This shaft carries the sprocket of a rubber track and connects it to a hydraulic motor. It works in mud and under water.

Distances run inboard from the sprocket's middle plane.
- Sprocket: 20 mm thick, 70.3 mm bore, eight 13.5 mm holes on a 100 mm circle.
- Housing: its nose ends at 30.
- Seal: 60 mm bore, from 31 to 41.
- Taper bearings: 50 mm bore, from 42 to 62 and 102 to 122, set by an M50 × 1.5 nut 11 mm thick behind them.
- Motor shaft: splined, 14 teeth, 12/24 pitch, reaching from 138 to 88. The motor's spigot starts at 144.
- The outboard end is closed by a pressed cap, 40 mm in diameter and 7 mm long.
- Loads: 13 kN radially at the sprocket; 560 N m driving and 700 N m braking.
- 120 shafts a year.

The belt's pull must go into the bearings and only torque into the motor, so the shaft is hollow and the motor's spline floats inside it. It is turned from 420 stainless, which resists water and can be hardened for the spline and the ground seats.

The flange is 125 mm across and 18 mm thick, tapped for eight M12 screws, and clears the housing by 2 mm. A 70 mm pilot centres the sprocket. Behind the flange come a 60 mm land for the seal, a 50 mm journal for both bearings and the nut's thread.

By plain section, the weakest place is under the outer bearing, where it is 50 mm outside and 40 inside. The lever is 52 mm, so bending is 676 N m / 7,245 mm³ = 93 MPa. Braking adds 48 MPa of shear, about 125 MPa combined. That leaves out the notch beside this bearing, where the journal meets the seal's land. In a sharp corner a crack could start, so this one has a radius of 0.8 mm, which clears the bearing's 1 mm chamfer. There the lever is 42 mm, and handbook factors of about 2.4 on bending and 2.0 on shear make 180 and 96 MPa, about 245 MPa combined. Even tempered back to a strength of 1,000 MPa, 420 endures about 330 MPa: half its strength, less a third for size and surface.

The 40 mm bore runs right up to the spline, so a broach can pass through, and it also seats the cap.

The model, in CadQuery:

```python
"""Drive shaft. z = 0 is the sprocket's middle plane and z points outboard, so distances inboard are negative here."""

import math
import cadquery as cq

WHEEL_T = 20
TAPER_D = 50
TAPER_V = (-42, -122)
HUB_FLANGE_D, HUB_FLANGE_V, HUB_PILOT, HUB_BOLT_R, HUB_BOLTS = 125, -28, 70, 50, 8
DRIVE_SEAL, SHAFT_CAP = (60, 85, 10), (40, 7)
MOTOR_SHAFT = 32
SHAFT_END_V = -138
SPLINE_TEETH, SPLINE_PITCH_D, SPLINE_BORE, SPLINE_L = 14, 29.6, 27.5, 50  # ANSI B92.1, 12/24 DP, 30 degrees
TIGHT = 0.015
RELIEF = 3
JOURNAL_FILLET = 0.8  # where the journal meets the seal's land; it clears the bearing's chamfer of 1


def polar(r, degrees):
    return r * math.cos(math.radians(degrees)), r * math.sin(math.radians(degrees))


def half_section(*corners):
    """A sketch to revolve about z, through corners (diameter, z), or (diameter, z, chamfer)."""
    points = []
    for k, (d, z, *chamfer) in enumerate(corners):
        corner = cq.Vector(d / 2, z)
        if chamfer:
            for near in (corners[k - 1], corners[(k + 1) % len(corners)]):
                way = (cq.Vector(near[0] / 2, near[1]) - corner).normalized()
                points.append(corner + way * chamfer[0])
        else:
            points.append(corner)
    return cq.Workplane("XZ").polyline(points).close()


SPLINE_V = (SHAFT_END_V, SHAFT_END_V + SPLINE_L)
DRIVE_THREAD_V = (SHAFT_END_V, TAPER_V[1] - 1)


def spline_corners(root, tip, play=0):
    """The outline of a splined shaft between two diameters; its involute flanks are straight"""
    half = lambda d: 90 / SPLINE_TEETH + math.degrees(((SPLINE_PITCH_D - d) / 2 * math.tan(math.radians(30)) - play) / (d / 2))
    return [polar(d / 2, 360 * k / SPLINE_TEETH + e * half(d)) for k in range(SPLINE_TEETH) for d, e in ((root, -1), (tip, -1), (tip, 1), (root, 1))]


HUB_SPLINE = spline_corners(SPLINE_BORE - 0.2, MOTOR_SHAFT - 0.2)


def make_drive_shaft():
    face, end, journal = -WHEEL_T / 2, DRIVE_THREAD_V[1], TAPER_D + TIGHT
    shaft = half_section(
        (SPLINE_BORE, SHAFT_END_V, 1), (TAPER_D, SHAFT_END_V, 1.2), (TAPER_D, end), (TAPER_D - 2.4, end), (TAPER_D - 2.4, end + RELIEF), (journal, end + RELIEF),
        (journal, TAPER_V[0]), (DRIVE_SEAL[0], TAPER_V[0], 1), (DRIVE_SEAL[0], HUB_FLANGE_V),
        (HUB_FLANGE_D, HUB_FLANGE_V, 1), (HUB_FLANGE_D, face), (HUB_PILOT, face), (HUB_PILOT, -face - 1, 1), (SHAFT_CAP[0], -face - 1, 0.8),
        (SHAFT_CAP[0], SPLINE_V[1]), (SPLINE_BORE, SPLINE_V[1]),
    ).revolve(360, (0, 0), (0, 1))
    shaft = shaft.edges("%CIRCLE").filter(
        lambda e: abs(e.Center().z - TAPER_V[0]) < 1e-4 and abs(e.radius() - journal / 2) < 1e-4
    ).fillet(JOURNAL_FILLET)

    spline = cq.Workplane("XY", origin=(0, 0, SHAFT_END_V)).polyline(HUB_SPLINE).close().extrude(SPLINE_L)
    # M12, tapped through the flange
    taps = (
        cq.Workplane("XY", origin=(0, 0, HUB_FLANGE_V))
        .polarArray(HUB_BOLT_R, 0, 360, HUB_BOLTS)
        .circle(12 / 2)
        .extrude(face - HUB_FLANGE_V)
    )
    return shaft.cut(spline).cut(taps)


result = make_drive_shaft()
```
